Between a robot's tool flange and its layer gripper we need a spacer. Its lower end is the datum, and stands on the gripper's carrier, an aluminium plate 25 mm thick with a 170 mm hole on the axis. At 153 mm it meets an aluminium flange, 200 mm across and 20 thick. Both joints are welded. Twelve M12 screws on a 125 mm circle, with washers 24 mm across, hold that flange to the robot, and are driven from below through the carrier's hole. One tool cable comes down the axis and must get out sideways just above the carrier, through a grommet for a 22 mm hole. The wrist can bend the joint with 3.4 kN m at peak. 400 a year.

The washers reach out to 149 mm across, and a wrench has to reach the screws through the spacer, so it must be a wide ring and not a central post. Round tube does it: 200 outside, as the flange is, and 10 thick. Its 180 mm bore clears the washers and leaves a 5 mm ledge of carrier inside.

I use 6061-T6, since both neighbours are aluminium and it welds to them. The tube is sawn to 153 mm with square ends, and the upper one is then bevelled outside.

Bending stress at the peak is 3.4 kN m / (π × 95² × 10) = 12 MPa, low enough even where welding has softened the metal. The 10 mm wall is there to take a sound weld against plates of 20 and 25 mm. On the carrier that is a fillet round the outside. At the flange the two rims are flush, so a plain square end would leave neither ledge nor groove for a weld outside. The tube's upper end therefore has an outside bevel of 6 mm × 45°, which the weld fills; 6 mm deep, that weld sees 3.4 kN m / (π × 97² × 6) = 19 MPa, still low.

One 22 mm hole, 26 mm above the carrier, lets the cable out. The grommet's rim clears the weld there.

The model, in build123d:

```python
"""Adapter tube."""

from dataclasses import dataclass
from build123d import *

POINT = 0.3  # length of a drill's point, in diameters
LEFT = (0, 1, 0)
AHEAD = (1, 0, 0)
LOW = (Align.CENTER, Align.CENTER, Align.MIN)


def toward(point, way, across=None):
    """A place at point whose Z looks along way."""
    return Plane(point, across or (LEFT if abs(way[0]) > 1e-6 else AHEAD), way).location


@dataclass(eq=False)
class Drilling:
    """A hole that goes down from its place; tap is its thread, and thread how deep that runs."""
    at: Location
    d: float
    depth: float
    tap: int = 0
    thread: float = 0
    reamed: bool = False
    pitch: float = 0


def outline(points):
    """A sketch through (x, y) or (x, y, corner radius); a sketch stays as it is."""
    if isinstance(points, Sketch):
        return points
    with BuildSketch() as sketch:
        Polygon(*[p[:2] for p in points], align=None)
        for p in points:
            if len(p) > 2:
                fillet(sketch.vertices().sort_by_distance((*p[:2], 0))[0], p[2])
    return sketch.sketch


def turned(profile, at=Location()):
    """A body of revolution about Z, through (r, z) or (r, z, corner radius)."""
    with BuildPart() as solid:
        revolve(Plane.XZ * outline(profile), Axis.Z)
    return at * solid.part


def drill(holes):
    """Cuts these holes in the part that is being built."""
    tools = []
    for hole in holes:
        mouth = [(hole.tap / 2, 0), (hole.tap / 2, -hole.thread), (hole.d / 2, -hole.thread)] if hole.tap else [(hole.d / 2, 0)]
        tools.append(turned([(0, 0), *mouth, (hole.d / 2, -hole.depth), (0, -hole.depth - POINT * hole.d)], hole.at))
    add(tools, mode=Mode.SUBTRACT)


FLANGE_D = 200
ADAPTER_T = 20
ADAPTER_WALL = 10
ADAPTER_BEVEL = 6  # groove for the weld to the flange, whose rim is flush
CARRIER_Z = -198
CARRIER_T = 25
ADAPTER_PORT = Drilling(toward((FLANGE_D / 2, 0, 26), AHEAD), 22, ADAPTER_WALL + 4)
ADAPTER_L = -ADAPTER_T - CARRIER_Z - CARRIER_T

with BuildPart() as piece:
    Cylinder(FLANGE_D / 2, ADAPTER_L, align=LOW)
    chamfer(piece.edges().sort_by(Axis.Z)[-1], ADAPTER_BEVEL)
    Hole(FLANGE_D / 2 - ADAPTER_WALL)
    drill([ADAPTER_PORT])

result = piece.part
```
